- Front leg of a spray drone's landing gear, which also forms the front of the skid. Each drone has two alike: the second, turned half round, is the rear leg on the other side.
- Datum: its top centre; x outboard, y aft, z up.
- The top 38 mm stand in a 22.2 mm socket, with a 5 mm cross pin at z −22, pointing 30° forward of x. From z −38 to −60 another fitting surrounds the leg, with an M4 screw along y at z −49.
- The skid's axis is at x 120, z −522.5. The leg meets the 22 mm skid tube end to end at y 90; an 18.7 mm plug enters it there by 30 mm, and a clamp collar, 20 mm long, grips both tubes across the joint.
- The foot must bear on the ground at least 85 mm forward of the datum, so that the drone stands on slopes. A foam sleeve is pushed over it.
- Two legs may share a 700 N landing.
- Mud, fertiliser, hosing. 600 a year.

One bent tube does the work of leg and skid end, with no joint at the corner that hits the ground first. The socket and the plug set the tube at 22 × 1.5 mm in 6061-T6.

It runs straight down past both fittings, turns outward about z −83.5, so that the bend begins near −74, clear of the lower one, and reaches the skid's corner at x 120, y −166. There it turns aft to the joint. Both bends have a 44 mm radius, twice the tube's diameter; T6 could crack there, so the tube is bent in T4 temper and then aged. The corner's bend uses up 63 mm of the skid, so the foot bears from about y −103, beyond the 85 mm asked.

That contact lies 159 mm aside of the top. At 350 N the moment is 56 N m, and on 464 mm³ this gives 120 MPa; at the M4 hole it is about 140, against 240 at yield. The two cross holes, 5.2 and 4.5 mm, and the drain are drilled after bending.

Wash water and fertiliser creep in at the holes and the joint, and without a drain would stay in the foot. They leave by a 4 mm hole in its underside at y 20, between the foam, which ends at y −24, and the plug, which begins at y 60. Even the whole 56 N m would give less than 150 MPa at this hole.

The model, in CadQuery:

```python
"""Long leg."""

import math
import cadquery as cq

ARM_Z = 567
M4_FREE = 4.5
RAIL = 20
RAIL_OUT = 215
RAIL_Z = -11.5
RAIL_ANGLE = 30
LEG_ALONG = 43
LEG_D, LEG_WALL, LEG_BEND = 22, 1.5, 44
LEG_X = RAIL_OUT * math.cos(math.radians(RAIL_ANGLE)) - LEG_ALONG * math.sin(math.radians(RAIL_ANGLE))
LEG_Y = RAIL_OUT * math.sin(math.radians(RAIL_ANGLE)) + LEG_ALONG * math.cos(math.radians(RAIL_ANGLE))
MOUNT_FLOOR = 4
MOUNT_DEPTH = 38
MOUNT_BOLT = 22
FIT = 0.2  # a tube's play in its socket
POST_NUT_D = 5
LEG_TOP = ARM_Z + RAIL_Z - RAIL / 2 - MOUNT_FLOOR
KNEE_Z, SKID_X, SKID_Y = 458, 285, 311
FOAM_D = 38
SKID_Z = FOAM_D / 2
LONG_FOOT_Y, SHORT_FOOT_Y = 55, 135  # where the feet end
DRAIN_D, DRAIN_Y = 4, 20  # wash water leaves the foot by its underside, between the foam and the plug; y is from the leg's top
HOLDER_H = 22
HOLDER_TOP = LEG_TOP - MOUNT_DEPTH
HOLDER_SCREW_Z = HOLDER_TOP - HOLDER_H / 2


def sin(angle):
    return math.sin(math.radians(angle))


def cos(angle):
    return math.cos(math.radians(angle))


def bent_tube(corners, radius, outside, bore):
    path = cq.Wire.makePolygon(corners).fillet(radius)
    start = cq.Plane(origin=corners[0], normal=corners[1] - corners[0])
    return cq.Workplane(start).circle(outside / 2).circle(bore / 2).sweep(path)


def leg_corners(end):
    """The centre line of the front (end -1) or rear (1) leg on the side where x points outboard, from its top."""
    foot_y = -LONG_FOOT_Y if end < 0 else SHORT_FOOT_Y
    return [cq.Vector(x - LEG_X, y - end * LEG_Y, z - LEG_TOP) for x, y, z in
            ((LEG_X, end * LEG_Y, LEG_TOP), (LEG_X, end * LEG_Y, KNEE_Z), (SKID_X, end * SKID_Y, SKID_Z), (SKID_X, foot_y, SKID_Z))]


def leg_holes(end):
    """Place, way and size of the holes for the socket's cross pin and for the lower fitting's screw."""
    return [((0, 0, -MOUNT_BOLT), (cos(RAIL_ANGLE), end * sin(RAIL_ANGLE), 0), POST_NUT_D + FIT), ((0, 0, HOLDER_SCREW_Z - LEG_TOP), (0, end, 0), M4_FREE)]


end = -1

tube = bent_tube(leg_corners(end), LEG_BEND, LEG_D, LEG_D - 2 * LEG_WALL)
for at, along, d in leg_holes(end):
    tube = tube.cut(cq.Workplane(cq.Plane(origin=at, normal=along)).circle(d / 2).extrude(LEG_D, both=True))

foot = leg_corners(end)[-1]
# the drain, through the lower wall only
drain = cq.Workplane("XY", origin=(foot.x, DRAIN_Y, foot.z)).circle(DRAIN_D / 2).extrude(-LEG_D)

result = tube.cut(drain)
```
